Seal the service hatch in a welding robot's forearm. Behind it are motor leads and the torch cable; outside are grinding dust and spatter. Datum: the hatch's centre.
- Casting: opening 50 x 100 mm, corner radius 12, in a milled seat of 94 x 162 mm, corner radius 13.
- Cover: plastic, 92 x 160 mm, corner radius 12.
- Six M4 screws at x = ±38, y = -68, 0 and 68.
- The cover bends a little between its screws, and the seal must follow.
- Traces of grease and oil.
- It is replaced when it is damaged, so it must be cheap to cut singly.
- 150 a year, plus spares.

Grease and oil point to nitrile rubber, and a plastic cover that bends needs something soft under it. A 1 mm solid NBR sheet isn't soft enough. At a modulus of 4 MPa, squeezing its 9050 mm² to 0.8 mm takes 0.2 x 4 x 9050 = 7.2 kN, and far more in practice, as so thin and wide a band can hardly bulge. The plastic under six M4 heads bears only about 6 x 23 mm² x 20 MPa = 2.8 kN for long. The sheet would be pressed near the screws and let dust in between them.

So the gasket is soft closed-cell nitrile sponge, 2 mm thick, squeezed to about 1.5 mm. That takes about 0.05 MPa, or 450 N in all, 75 N a screw. Tighten the screws only that far, with thread locker, as nothing else stops them. Nitrile sponge often holds PVC, which gives off hydrogen chloride under a laser, so have it cut with a plotter's knife. That needs no die, so a single spare costs little more than one of a batch.

The outline copies the cover, 92 x 160 mm, and lies 1 mm inside the milled seat all round. The window is 54 x 104 mm, 2 mm larger than the casting's opening on each side, so squeezed rubber doesn't bulge into the hatch. That leaves a band 19 mm wide on the long sides and 28 mm at the ends.

Six 4.5 mm holes pass the M4 screws, which also keep the gasket in place while the cover goes on.

CAD program (CadQuery, mm):

```python
"""Forearm gasket."""

import cadquery as cq

CLEAR = {3: 3.4, 4: 4.5, 5: 5.5, 6: 6.6, 8: 9, 10: 11, 16: 17.5}
GASKET = 2  # soft closed-cell nitrile sponge, drawn free; the cover squeezes it to about 1.5

HATCH_SIZE = (92, 160)
HATCH_WINDOW = (50, 100)
HATCH_SCREWS = [(u, v) for u in (-38, 38) for v in (-68, 0, 68)]

window = (
    cq.Workplane("XY")
    .rect(HATCH_WINDOW[0] + 4, HATCH_WINDOW[1] + 4)
    .extrude(GASKET)
    .edges("|Z")
    .fillet(14)
)

result = (
    cq.Workplane("XY")
    .rect(*HATCH_SIZE)
    .extrude(GASKET)
    .edges("|Z")
    .fillet(12)
    .cut(window)
    .faces(">Z")
    .workplane(origin=(0, 0, GASKET))
    .pushPoints(HATCH_SCREWS)
    .hole(CLEAR[4])
)
```
